- Inboard half of a toy robot's left leg and boot; 100,000 a year.
- Datum: x 0 at the leg's seam, outward positive; y back from the hip axis; z from the floor.
- Hip: a 13 mm square peg, R2 corners, at z 81, from x −15.8 to −6. A 2.6 mm screw at z 84.4 holds it; a 5.8 x 4.5 mm plug passes below.
- Driven wheel, R17: bush 5 x 3 mm at y −25, z 17, outer face at x −5.
- Idler, R13: pin 3 x 20 mm, centred, at y 28, z 13. Both wheels are 8 mm wide, and 9.4 mm at the hub.
- Motor at y 3.7, z 37.1: can ends at x −18.5, 10 mm rear boss, shaft tip at x −22.1.
- The other half's 5.5 mm screw bosses end at x 5, at (y, z) −33, 48.5; 31, 48.5; 8, 16; 0, 66.
- Front trims at z 15.6, 30.1, 44.6 have webs to x −14.8.
- Wheels carry 28 N; the boot must catch tipping.

This half sets the wheels' direction, so hip, bush and idler seats belong in one moulding: ABS, with 2 mm walls.

The hip peg sits in a ribbed square sleeve with 0.05 mm a side. The wheel's 28 N acts 11 mm beside the sleeve's middle and 25 mm ahead of it, so it tips the peg with 0.3 N m and twists it with 0.7 N m; the square bears both. The sleeve's floor holds the screw, and an opening below it passes the plug.

The bush is pressed into a 4.95 mm seat. The idler's pin lies in a webbed boss.

The motor's shaft reaches past a plain wall, so the boot's side bulges 3 mm and has a 0.6 mm pocket at the tip. A ring round the rear boss leaves the can 0.2 mm of end play.

Screw wells open inboard, facing the other leg. Their tubes cross the seam and take the bosses in sockets.

Skids stand 1 mm off the floor at toe and heel. Slots in the front seam take the trims' webs.

CAD program (build123d, mm):

```python
"""Left leg inner."""

import math
from functools import cache
from build123d import *

WALL, THIN_WALL, RIB = 2.0, 1.6, 1.2
DRAFT = 1.0
RIB_DRAFT = 0.6
PIN_DRAFT = 0.55
SEAM = 0.15  # each rim stands back from the parting, so that the seam is a clean line
LIP, LIP_HIGH = 0.9, 1.2  # tongue and rebate round a seam
PLAY = 0.15  # a side, in moulded bearings and pockets
INNER, OUTER = -1, 1
BIG = dict(d=2.6, pilot=2.1, clear=2.8, boss=5.5, well=5.4)
SMALL = dict(d=2.0, pilot=1.6, clear=2.2, boss=4.2, well=4.3)
WELL_WALL, WELL_FLOOR, SOCKET_DEEP = 1.3, 1.6, 1.0
HIP_Z = 81
BOOT_HALF, BOOT_FRONT, BOOT_BACK, SOLE_Z, BOOT_TOP, BOOT_EDGE = 21, -46, 44, 2.3, 60.5, 3.2
SKID_YS, SKID_Z, SKID_HALF = (-42, 40.2), 1, 14
BEAD_R, BEAD_PROUD = 6.5, 0.8
THIGH_HALF, THIGH_FOOT, THIGH_HEAD, THIGH_TOP, THIGH_EDGE = 15.8, 27.8, 13.5, 96, 7.5
PANEL = (-41, 39, 8, 57)  # side panels: front, back, bottom, top
BULGE = 3
PANEL_CORNER = 6
RELIEF = 1.6
MARK_ZS = (44.6, 30.1, 15.6)
HIP_STEM = 13
HIP_STEM_CORNER = 2
HIP_STEM_END = -6
HIP_SCREW_Z = 3.4
HIP_WAY = 9.6
HIP_WAY_TOP = 0.7
PRESS = 0.05
LEG_SCREWS, LEG_MEET, PANEL_SCREWS, PANEL_SEAT = [(-33, 48.5), (31, 48.5), (8, 16), (0, 66)], 5, [(-22, 47), (30, 35)], 17
WHEEL_Y = -25
WHEEL_R = 17
WHEEL_HALF = 4
IDLER_Y = 28
IDLER_R = 13
BUSH_D, BUSH_LONG = 5, 3  # sintered bush to ISO 2795
AXLE_D = 3
IDLER_PIN = 20
BORE_PLAY = 0.15
HUB_HALF = 4.7
IDLER_BOSS_D = 6.6
MODULE = 0.5
STAGES = [(8, 32), (10, 38), (10, 42)]  # pinion and wheel teeth, from the motor down: 63.8 to 1
TRAIN_SLOPE = 35
PLATE_X = 6.5
CASE_X = 8
CASE_FLOOR_X = 16.4
CASE_WALL = 1.2
DRIVE_SCREW = (38, 15.5)
MOTOR_CAN = 25
MOTOR_BOSS = (10, 2.3)
MOTOR_FLOAT, SHAFT_POCKET = 0.2, 0.6
MARK_LUG = 2.5
MARK_WEB = 14.8
MARK_WEB_HIGH = 2.2
UNIT = {"x": Vector(1, 0, 0), "y": Vector(0, 1, 0), "z": Vector(0, 0, 1)}
sin = lambda degrees: math.sin(math.radians(degrees))
cos = lambda degrees: math.cos(math.radians(degrees))
tan = lambda degrees: math.tan(math.radians(degrees))


def plane(axis, at):
    """The sketch plane across an axis; its coordinates are (y, z), (x, z) or (x, y)."""
    return {"x": Plane.YZ.offset(at), "y": Plane.XZ.offset(-at), "z": Plane.XY.offset(at)}[axis]


def inset(corners, by):
    """Corners (u, v) or (u, v, radius), anticlockwise, with every side moved inward."""
    if sum(a[0] * b[1] - b[0] * a[1] for a, b in zip(corners, corners[1:] + corners[:1])) < 0:
        corners = corners[::-1]
    moved = []
    for before, here, after in zip(corners[-1:] + corners[:-1], corners, corners[1:] + corners[:1]):
        p = Vector(*here[:2])
        a, b = (p - Vector(*before[:2])).normalized(), (Vector(*after[:2]) - p).normalized()
        p += Vector(-a.Y - b.Y, a.X + b.X) * (by / (1 + a.dot(b)))
        radius = here[2] - math.copysign(1, a.cross(b).Z) * by if len(here) > 2 and here[2] else 0
        moved.append((p.X, p.Y, radius if radius > 0.2 else 0))
    return moved


def outline(corners, by=0):
    """A sketch through corners, rounded where they have a radius."""
    corners, turns = inset(list(corners), by), []
    for before, here, after in zip(corners[-1:] + corners[:-1], corners, corners[1:] + corners[:1]):
        p, r = Vector(*here[:2]), here[2]
        a, b = (Vector(*before[:2]) - p).normalized(), (Vector(*after[:2]) - p).normalized()
        half = a.get_angle(b) / 2
        turns.append((p + a * (r / tan(half)), p + (a + b).normalized() * (r / sin(half) - r), p + b * (r / tan(half))) if r else (p,))
    edges = []
    for turn, following in zip(turns, turns[1:] + turns[:1]):
        if len(turn) == 3:
            edges.append(Edge.make_three_point_arc(*turn))
        if (turn[-1] - following[0]).length > 1e-6:
            edges.append(Edge.make_line(turn[-1], following[0]))
    return Face(Wire(edges))


def rect(u0, u1, v0, v1, r=0):
    return outline([(u0, v0, r), (u1, v0, r), (u1, v1, r), (u0, v1, r)])


def square(size, r):
    return rect(-size / 2, size / 2, -size / 2, size / 2, r)


def disc(r, u=0, v=0):
    return Face(Wire.make_circle(r, Plane((u, v, 0))))


def prism(sketch, axis, start, end, lean=0, edge=0):
    """A sketch extruded from start to end, narrowing by the draft angle, its far edge rounded."""
    way = UNIT[axis] * math.copysign(1, end - start)
    with BuildPart() as body:
        extrude(plane(axis, start) * sketch, amount=abs(end - start), dir=way)
        if lean:
            draft([f for f in body.faces() if abs(f.normal_at().dot(way)) < 0.5], Plane(UNIT[axis] * start, z_dir=way), lean)
        if edge:
            fillet(body.faces().sort_by(Axis((0, 0, 0), way))[-1].edges(), edge)
    return body.solid()


def block(x0, x1, y0, y1, z0, z1):
    return Solid.make_box(abs(x1 - x0), abs(y1 - y0), abs(z1 - z0), Plane((min(x0, x1), min(y0, y1), min(z0, z1))))


def half_space(axis, at, side):
    return prism(rect(-200, 200, -200, 200), axis, at, side * 200)


def turned(section, axis, at=(0, 0), arc=360):
    """A section of (radius, place along the axis) revolved about that axis through the point at."""
    across = {"x": UNIT["y"], "y": UNIT["x"], "z": UNIT["x"]}[axis]
    origin = plane(axis, 0).from_local_coords(at)
    with BuildPart() as body:
        revolve(Plane(origin, x_dir=across, z_dir=across.cross(UNIT[axis])) * outline(section), Axis(origin, UNIT[axis]), arc)
    return body.solid()


def peg(axis, at, start, end, d, lean=0):
    """A round boss or hole, d across at start, narrowing by the draft angle."""
    return turned([(0, start), (d / 2, start), (d / 2 - abs(end - start) * tan(lean), end), (0, end)], axis, at)


def rib(sketch, axis, tip, side):
    """A rib that grows from its tip to the wall on that side; the room trims it."""
    return prism(sketch, axis, tip, side * 42, -RIB_DRAFT)


def boss(axis, at, tip, side, d):
    return peg(axis, at, tip, side * 42, d, -RIB_DRAFT)


def pilot(axis, at, mouth, floor, screw):
    """The hole that a tapping screw cuts its thread in, with a lead-in."""
    r, way = screw["pilot"] / 2, math.copysign(1, floor - mouth)
    return turned([(0, mouth - way), (r + 0.25, mouth - way), (r + 0.25, mouth), (r, mouth + way * 0.3), (r - abs(floor - mouth) * tan(PIN_DRAFT), floor), (0, floor)], axis, at)


def well_tube(axis, at, meet, side, screw=BIG):
    """The tube round a screw's well; it reaches over the parting and takes the other half's boss in a socket."""
    return boss(axis, at, meet - side * SOCKET_DEEP, side, screw["well"] + 2 * WELL_WALL)


def well(axis, at, meet, side, screw=BIG):
    return peg(axis, at, meet + side * WELL_FLOOR, side * 44, screw["well"], -RIB_DRAFT)


def screw_way(axis, at, meet, side, screw=BIG):
    """The socket for the boss and the clearance hole under a well."""
    r, mouth = screw["boss"] / 2 + 0.1, meet - side * (SOCKET_DEEP + 0.1)
    return turned([(0, mouth), (r + 0.2, mouth), (r, mouth + side * 0.4), (r, meet),
                   (screw["clear"] / 2, meet), (screw["clear"] / 2, meet + side * 2.5), (0, meet + side * 2.5)], axis, at)


def lip(body, axis, side, tongue, within=None):
    """The tongue that stands on a half's rim, or the rebate that takes it."""
    rim = lambda wall: body(side, wall).faces().sort_by(Axis((0, 0, 0), UNIT[axis] * side))[0]
    band = rim(WALL - LIP).cut(rim(WALL)) if tongue else rim(WALL - LIP - 0.1).cut(rim(WALL + 0.2))
    start = band.faces()[0].center().dot(UNIT[axis])
    if within:
        band = band & (plane(axis, start) * within)
    end = -side * LIP_HIGH if tongue else side * (LIP_HIGH + 0.1)
    return [Solid.extrude(face, UNIT[axis] * (end - start)) for face in band.faces()]


BOOT = [(BOOT_FRONT, SOLE_Z, 3.8), (BOOT_BACK, SOLE_Z, 3.8), (BOOT_BACK, BOOT_TOP, 7), (BOOT_FRONT, BOOT_TOP, 8)]
THIGH = [(-THIGH_FOOT, BOOT_TOP - 8), (THIGH_FOOT, BOOT_TOP - 8), (THIGH_HEAD, THIGH_TOP, 9), (-THIGH_HEAD, THIGH_TOP, 9)]
BEAD = (BOOT_FRONT - BEAD_PROUD + BEAD_R, BOOT_TOP + BEAD_PROUD - BEAD_R)


def panel_outline(by=0, top=PANEL[3]):
    return rect(PANEL[0] + by, PANEL[1] - by, PANEL[2] + by, top - by, PANEL_CORNER - by)


@cache
def leg_body(side, wall=0):
    start = side * SEAM
    with BuildPart() as thigh:
        add(prism(outline(THIGH, wall), "x", start, side * (THIGH_HALF - wall), DRAFT))
        fillet([e for e in thigh.edges().group_by(Axis.X)[-1 if side == OUTER else 0] if e.center().Z > BOOT_TOP], THIGH_EDGE - wall)
    with BuildPart() as body:
        add(prism(outline(BOOT, wall), "x", start, side * (BOOT_HALF - wall), DRAFT, BOOT_EDGE - wall))
        add(thigh.part)
        if not wall:
            add(prism(disc(BEAD_R, *BEAD), "x", start, side * (BOOT_HALF - 0.6), DRAFT, 2.4))
        if side == INNER:
            add(prism(panel_outline(wall), "x", wall + 0.5 - BOOT_HALF, wall - BOOT_HALF - BULGE, DRAFT, 0 if wall else 1.5))
    return body.solid()


CENTRES = [MODULE * (pinion + wheel) / 2 for pinion, wheel in STAGES]
MOTOR_AT = sum(CENTRES)
BULGE_X = WALL - BOOT_HALF - BULGE  # the inner wall of the boot
CASE_TOP_X, AXLE_PAD_D = CASE_FLOOR_X + CASE_WALL, 5.6
BUSH_X = -HUB_HALF - 0.3


def on_train(along, across=0):
    """(y, z) in the boot of a place on the gear train."""
    return (WHEEL_Y + along * cos(TRAIN_SLOPE) - across * sin(TRAIN_SLOPE), WHEEL_R + along * sin(TRAIN_SLOPE) + across * cos(TRAIN_SLOPE))


DRIVE_SCREWS = [on_train(DRIVE_SCREW[0], s * DRIVE_SCREW[1]) for s in (1, -1)]


def track_pattern():
    """The relief on the boot's inboard side: a track round three wheels, under two rows of bars."""
    track = lambda by: rect(PANEL[0] + 4.5 + by, PANEL[1] - 4.5 - by, PANEL[2] + 2.2 + by, 39.5 - by, 5.5 - by)
    wheels = [disc(r, y, z).cut(disc(r - 2, y, z)).face() for y, z, r in ((-24, 25, 8), (-4.5, 28, 6), (22.5, 23, 7))]
    bars = [rect(y0, y1, z - 1, z + 1, 0.9) for y0, y1, z in ((-16, -4, 44), (0, 24, 44), (-26, 24, 52.5))]
    return [track(0).cut(track(2.2)).face(), *wheels, *bars]


def leg_notches(side):
    """Openings in the sole for the wheels, and in the front seam for the lugs and webs of the front trims."""
    sole = [prism(rect(y - half, y + half, 0, SOLE_Z + WALL + 1), "x", -side * 2, side * (WHEEL_HALF + 1), DRAFT) for y, half in ((WHEEL_Y, 12.8), (IDLER_Y, 10.7))]
    lugs = [block(-MARK_LUG - 0.1, MARK_LUG + 0.1, BOOT_FRONT - 1, BOOT_FRONT + 3, z - MARK_WEB_HIGH - 0.25, z + MARK_WEB_HIGH + 0.25) for z in MARK_ZS]
    webs = [prism(rect(BOOT_FRONT - 1, BOOT_FRONT + 3, z - side * 0.25, z + side * (MARK_WEB_HIGH + 0.25)), "x", -side * 2, side * (MARK_WEB + 0.1), RIB_DRAFT) for z in MARK_ZS]
    return sole + lugs + webs


def hip_way():
    return rect(-HIP_WAY / 2, HIP_WAY / 2, -HIP_WAY / 2, HIP_WAY_TOP, 1)


@cache
def leg_recesses(side):
    if side == OUTER:
        return [peg("x", at, PANEL_SEAT, BOOT_HALF + 1, SMALL["boss"] + 0.3, -DRAFT) for at in PANEL_SCREWS]
    socket = Pos(0, HIP_Z) * square(HIP_STEM + 0.12, HIP_STEM_CORNER + 0.06)
    return [*(well("x", at, LEG_MEET, INNER) for at in LEG_SCREWS), prism(socket, "x", -THIGH_HALF - 1, HIP_STEM_END, RIB_DRAFT)]


def axle_seat(at, tip, side, d):
    """A boss for a wheel's axle, on a web that stands on the sole and runs on above it."""
    y, z = at
    return [boss("x", at, tip, side, d), rib(rect(y - RIB / 2, y + RIB / 2, 0, z + 10), "x", side * (WHEEL_HALF + 1.4), side)]


@cache
def leg_half(side):
    idler, pin_end, motor = (IDLER_Y, IDLER_R), side * (IDLER_PIN / 2 + 0.3), on_train(MOTOR_AT)
    wall_x = BULGE_X if side == INNER else BOOT_HALF - WALL
    inside = [*axle_seat(idler, side * (HUB_HALF + 0.2), side, IDLER_BOSS_D), rib(rect(IDLER_Y, BOOT_BACK, IDLER_R - RIB / 2, IDLER_R + RIB / 2), "x", side * (WHEEL_HALF + 1.6), side)]
    r = (AXLE_D + BORE_PLAY) / 2
    holes = [turned([(0, side * HUB_HALF), (r + 0.4, side * HUB_HALF), (r, side * (HUB_HALF + 0.6)), (r - 0.05, pin_end), (r - 0.35, pin_end), (r - 0.45, wall_x), (0, wall_x)], "x", idler)]
    relief = [prism(outline([(y - 1.5, SOLE_Z + 1.2), (y - 0.9, SKID_Z, 0.7), (y + 0.9, SKID_Z, 0.7), (y + 1.5, SOLE_Z + 1.2)]), "x", side * SEAM, side * SKID_HALF, RIB_DRAFT)
              for y in SKID_YS]
    if side == INNER:
        tubes = [well_tube("x", at, LEG_MEET, INNER) for at in LEG_SCREWS]
        r = MOTOR_BOSS[0] / 2 + PLAY
        can_end = PLATE_X - MOTOR_CAN - MOTOR_FLOAT
        motor_ring = turned([(r, BULGE_X - 1), (r + 0.05, can_end - 0.4), (r + 0.4, can_end), (r + 1.3, can_end), (r + 1.4, BULGE_X - 1)], "x", motor)
        sleeve_end = HIP_STEM_END + WELL_FLOOR
        inside += [*tubes, *axle_seat(on_train(0), BUSH_X, INNER, BUSH_D + 2.8), motor_ring,
                   rib(Pos(0, HIP_Z) * square(HIP_STEM + 2 * THIN_WALL, HIP_STEM_CORNER + THIN_WALL), "x", sleeve_end, INNER),
                   *(rib(Pos(0, HIP_Z) * tie, "x", HIP_STEM_END, INNER) for tie in (rect(-25, 25, -RIB / 2, RIB / 2), rect(-RIB / 2, RIB / 2, 0, 20)))]
        r, floor = (BUSH_D - PRESS) / 2, BUSH_X - BUSH_LONG
        bush_seat = [(0, BUSH_X), (r + 0.3, BUSH_X), (r, BUSH_X - 0.3), (r, floor), (r - 0.4, floor), (r - 0.6, BULGE_X), (0, BULGE_X)]
        holes += [turned(bush_seat, "x", on_train(0)), *(screw_way("x", at, LEG_MEET, INNER) for at in LEG_SCREWS), peg("x", motor, BULGE_X + 0.1, BULGE_X - SHAFT_POCKET, 4.4, 30),
                  prism(Pos(0, HIP_Z) * hip_way(), "x", sleeve_end + 1, HIP_STEM_END - 1), peg("x", (0, HIP_Z + HIP_SCREW_Z), sleeve_end + 1, HIP_STEM_END - 1, BIG["clear"])]
        relief += [prism(face, "x", 0.5 - BOOT_HALF - BULGE, -BOOT_HALF - BULGE - RELIEF, 5) for face in track_pattern()]
    else:
        r = AXLE_PAD_D / 2 + 0.1
        pad_ring = turned([(r, BOOT_HALF), (r, CASE_TOP_X + 0.4), (r + 0.3, CASE_TOP_X + 0.1), (r + 1.4, CASE_TOP_X + 0.1), (r + 1.5, BOOT_HALF)], "x", on_train(0))
        inside += [*(boss("x", at, LEG_MEET, OUTER, BIG["boss"]) for at in LEG_SCREWS), *(boss("x", at, CASE_X, OUTER, SMALL["boss"]) for at in DRIVE_SCREWS),
                   *(boss("x", at, PANEL_SEAT - WELL_FLOOR, OUTER, SMALL["boss"] + 3) for at in PANEL_SCREWS), pad_ring]
        holes += [*(pilot("x", at, LEG_MEET, wall_x if at[1] < BOOT_TOP else THIGH_HALF - WALL, BIG) for at in LEG_SCREWS),
                  *(pilot("x", at, CASE_X, wall_x, SMALL) for at in DRIVE_SCREWS), *(peg("x", at, 10, BOOT_HALF, SMALL["clear"]) for at in PANEL_SCREWS)]
        relief += [peg("x", (0, HIP_Z + 4.5), THIGH_HALF - 1, THIGH_HALF + 1.2, 6, 10)]
        relief += [prism(rect(-9, 9, z - 1, z + 1, 0.9), "x", THIGH_HALF - 0.5, THIGH_HALF + 0.9, 5) for z in (HIP_Z - 4, HIP_Z - 10.5)]
    with BuildPart() as piece:
        add(leg_body(side))
        add(relief)
        add(leg_body(side, WALL).cut(*inside), mode=Mode.SUBTRACT)
        if side == INNER:
            add(lip(leg_body, "x", side, True) + [t & half_space("x", -1, OUTER) for t in tubes])
        else:
            add(lip(leg_body, "x", side, False), mode=Mode.SUBTRACT)
        add(leg_notches(side) + leg_recesses(side) + holes, mode=Mode.SUBTRACT)
    return piece.part


result = leg_half(INNER)
```
